Please design a lid for the service opening on top of a wiring box. The opening is 100 x 146 with 10 mm corners; take its centre as datum, x along the 100. Flat metal surrounds it for at least 19 mm.

Eight M4 nuts are set in that flat: at x = ±59 with y = ±82, at x = ±59 with y = 0, and at x = 0 with y = ±82. A 3 mm foam gasket lies between and should close to 2 mm. The lid also carries a 0.7 kg battery box on two M4 screws at y = ±50, whose 20 mm cable spout goes down through the centre. Its two leads run through the spout to the wiring, 110 mm to the first splice, and keep the encoders' turn counts while the robot is switched off. The wiring also carries the motors' 200 V. The place is dusty and gets splashed, and the lid comes off for work on the wiring. We build 1,500 robots a year with one each.

This can stay a flat plate: the load is 0.7 kg, and the screws stand no more than 82 mm apart, which lets 2 mm sheet press the foam along the whole rim. It is laser-cut from DC01, given one welded stud and powder-coated, with no bends.

Powder and foam part the lid from the box, and without an earth a chafed 200 V core could make it live. An M6 stud, 16 mm long, is therefore welded to its underside at x = 30, y = 0, where it stands 17 mm clear of both the spout and the opening's edge. The stud and a 16 mm circle round it are masked from the powder, so that the earth lead's ring lies on bare steel. The wiring's designer is asked for that lead: 10 mm2, 300 mm long, with an M6 ring at each end, from this stud to the box's earth stud.

The outline is 136 x 182 with 8 mm corners. That covers the opening by 18 mm on every side, inside the 19 mm of flat available, and puts the screws in the middle of the gasket's width.

All ten screw holes are 4.5 mm. The centre hole is 21 mm, half a millimetre clear of the spout all round. That gap and the battery box's two screw holes lie inside the gasket's ring, so the gasket keeps no splashes out of them. The battery box is therefore bedded on neutral-cure silicone sealant round the spout and both screws, with more under the screws' heads.

With the battery box mounted on the lid, both lift off together, but the battery's leads and the earth lead still tie them to the wiring. At 110 mm the battery's leads are too short for the lid to be laid aside. Pulled off with the power off, they lose the encoders their turn counts, and the axes must then be set to their zero marks again. The wiring's designer is therefore asked to make both leads 290 mm longer, which gives 400 mm to the first splice. From there it is about 250 mm, over the opening's edge, to the spout of a lid that lies upside down on the floor beside the box.

With the power off, the earth lead is then undone under the raised lid, the battery's leads stay on, and the opening is free for work. The earth lead goes back on before the lid is closed.

CAD program (CadQuery, mm):

```python
"""Hatch lid."""

import cadquery as cq

CLEARANCE = {4: 4.5, 6: 6.6}
COVER_THICK = 2
HATCH_X, HATCH_Y, HATCH_RIM = 50, 73, 18
HATCH_SCREWS = [(i * (HATCH_X + HATCH_RIM / 2), j * (HATCH_Y + HATCH_RIM / 2)) for i in (-1, 0, 1) for j in (-1, 0, 1) if i or j]
BATTERY_SCREWS = [(0, 50), (0, -50)]

# The battery box is bedded on silicone sealant, which shuts the spout's hole and its two screws' against splashes
lid = (
    cq.Workplane("XY")
    .box(2 * (HATCH_X + HATCH_RIM), 2 * (HATCH_Y + HATCH_RIM), COVER_THICK, centered=(True, True, False))
    .edges("|Z")
    .fillet(8)
    .faces(">Z")
    .workplane(origin=(0, 0, 0))
    .pushPoints(HATCH_SCREWS + BATTERY_SCREWS)
    .hole(CLEARANCE[4])
    .faces(">Z")
    .workplane(origin=(0, 0, 0))
    .hole(21)
)

# M6 x 16, welded to the underside; it and a 16 mm circle round it are masked from the powder
earth_stud = (
    cq.Workplane("XY", origin=(30, 0, 0))
    .circle(3)
    .extrude(-16)
    .faces("<Z")
    .edges()
    .chamfer(0.6)
)

result = lid.union(earth_stud)
```
